One end of a gantry beam is carried here, above a deck at z = 650 mm. With x from the post's middle toward the beam and y to the rear, M8 bolts come up at y = 215 and 320, and 6 mm dowels stand at 245 and 290, all at x = 0. The beam butts on at x = 18, from y = 238 to 340 and z = 910 to 1,002, with M6 threads at y = 292 and 332, z = 918 and 994. An M6 rod at y = 265, z = 978.5 tensions a belt with 380 N. A head's carriage is stopped by a 20 × 20 mm buffer at y = 224, z = 956, with 1,320 N; it is sensed by a 7 mm thick sensor at y = 207, z = 922, which it mustn't touch. A flat bar, 76 × 8 mm, centred on z = 950, ends on the front. 40 a year.

The buffer's blow is the heaviest load. If this post took it alone, the stress at its foot would be 1,320 × 306/(155 × 36²/6) = 12 MPa. So 36 mm plate is ample, and its width leaves room for pockets from the inner face. I mill it from 6061-T6, 155 mm deep and 352 mm high, up to the beam's top.

The buffer stands in an 11 mm deep pocket, so half of it is sunk and the head keeps that travel. The sensor's pocket is 8 mm deep, which puts its face 1 mm below the post's.

M6 screws for the beam enter from outside in counterbores. The belt's rod has a 15 mm counterbore, 18 mm deep, for a socket on its nut. An 8 mm step in front takes the flat bar flush. The dowel holes are reamed 0.03 mm over size, so the post slips on.

The model, in FreeCAD:

```python
"""Left post."""

import FreeCAD as App
import Part
from FreeCAD import Vector

FRAME_TOP = 640
DECK_THICK = 10
DECK = FRAME_TOP + DECK_THICK
GUIDE_15_HEIGHT = 28
TENSION_SINK = 18
DOWEL_PLAY = 0.03
POST_THICK = 36
POST_FRONT = 190
POST_BACK = 345
POST_BOLT_Y, POST_DOWEL_Y = (215, 320), (245, 290)
BEAM_Z = 956
BEAM_HEIGHT = 92
BEAM_FRONT = 240
BEAM_TOP = BEAM_Z + BEAM_HEIGHT / 2
BEAM_BOLTS = [(y, z) for y in (292, 332) for z in (-38, 38)]
COVER_HEIGHT, COVER_THICK, COVER_DROP, COVER_SCREW = 76, 8, 6, 16
X_BELT_Y = 265
X_BELT_Z = 22.5
CARRIAGE_LOW = 898
CARRIAGE_BACK = BEAM_FRONT - GUIDE_15_HEIGHT
END_BUFFER_STUD = 10
END_BUFFER_SINK = 11
END_BUFFER_ROOM = 26
SENSOR_HEIGHT = 7
PITCH = {3: 0.5, 4: 0.7, 5: 0.8, 6: 1, 8: 1.25, 10: 1.5, 12: 1.75}
CLEARANCE = {3: 3.4, 4: 4.5, 5: 5.5, 6: 6.6, 8: 9, 12: 13.5}
COUNTERBORE = {3: 6.5, 4: 8, 5: 10, 6: 11, 8: 15}
FRONT = Vector(0, -1, 0)
DOWN = Vector(0, 0, -1)


def pair(pitch, middle=0):
    return (middle - pitch / 2, middle + pitch / 2)


def bores(d, way, points, depth):
    """Cylinders that go in from points, against way."""
    return [Part.makeCylinder(d / 2, depth, Vector(*p), way * -1) for p in points]


def tapped(m, way, points, depth):
    pitch = PITCH[m]
    return (bores(m, way, points, depth)
            + bores(drill_size("tap", m, pitch), way, points, drill_depth("tap", depth, pitch)))


def counterbored(m, way, points, depth, sink, screw=None):
    return bores(CLEARANCE[m], way, points, depth) + bores(COUNTERBORE[screw or m], way, points, sink)


def reamed(d, way, points, depth):
    return bores(d, way, points, depth) + bores(drill_size("ream", d), way, points, drill_depth("ream", depth))


def drill_depth(kind, depth, pitch=0):
    """How deep the drill's full diameter goes in a blind hole."""
    return depth + {"tap": 2 * pitch, "ream": 0.5}[kind]


def drill_size(kind, d, pitch=0):
    return round(d - {"tap": pitch, "ream": 0.2}[kind] + 0.001, 1)


def block(x0, x1, y0, y1, z0, z1):
    return Part.makeBox(x1 - x0, y1 - y0, z1 - z0, Vector(x0, y0, z0))


COVER_Z = BEAM_Z - COVER_DROP
COVER_LOW = COVER_Z - COVER_HEIGHT / 2
X_BUFFER_Y, X_SENSOR = CARRIAGE_BACK + 12, (CARRIAGE_BACK - 5, CARRIAGE_LOW + 24)
SENSOR_POCKET_DEPTH = SENSOR_HEIGHT + 1


def post_holes(side):
    """The left post (-1) holds the upper belt's idler and stands on two dowels; the right one (1) holds the lower belt's, and its bolts' play takes up the beam's length."""
    x, out, inward = side * POST_THICK / 2, Vector(side, 0, 0), Vector(-side, 0, 0)
    holes = counterbored(6, out, [(x, y, BEAM_Z + z) for y, z in BEAM_BOLTS], POST_THICK, 10)
    holes += counterbored(6, out, [(x, X_BELT_Y, BEAM_Z - side * X_BELT_Z)], POST_THICK, TENSION_SINK, screw=8)  # wide enough for a socket on the tension nut
    holes += tapped(6, inward, [(side * END_BUFFER_SINK - x, X_BUFFER_Y, BEAM_Z)], END_BUFFER_STUD + 2)
    holes += tapped(3, inward, [(side * SENSOR_POCKET_DEPTH - x, *X_SENSOR)], 7)
    holes += tapped(4, FRONT, [(0, POST_FRONT + COVER_THICK, z) for z in pair(2 * COVER_SCREW, COVER_Z)], 10)
    holes += tapped(8, DOWN, [(0, y, DECK) for y in POST_BOLT_Y], 24)
    if side < 0:
        holes += reamed(6 + DOWEL_PLAY, DOWN, [(0, y, DECK) for y in POST_DOWEL_Y], 10)
    return holes


def post(side):
    upright = block(*pair(POST_THICK), POST_FRONT, POST_BACK, DECK, BEAM_TOP)
    upright = upright.cut(block(*pair(POST_THICK), POST_FRONT, POST_FRONT + COVER_THICK, COVER_LOW, BEAM_TOP))
    face = -side * POST_THICK / 2
    buffer_room = Part.makeCylinder(END_BUFFER_ROOM / 2, END_BUFFER_SINK, Vector(face, X_BUFFER_Y, BEAM_Z), Vector(side, 0, 0))
    upright = upright.cut(buffer_room)
    sensor_pocket = block(*sorted((face, face + side * SENSOR_POCKET_DEPTH)), *pair(13, X_SENSOR[0]), X_SENSOR[1] - 50, X_SENSOR[1] + 14)
    corners = [e for e in sensor_pocket.Edges if abs(e.Length - SENSOR_POCKET_DEPTH) < 0.001]
    upright = upright.cut(sensor_pocket.makeFillet(4, corners))
    for hole in post_holes(side):
        upright = upright.cut(hole)
    return upright.removeSplitter()


result = post(-1)
Part.show(result)
```
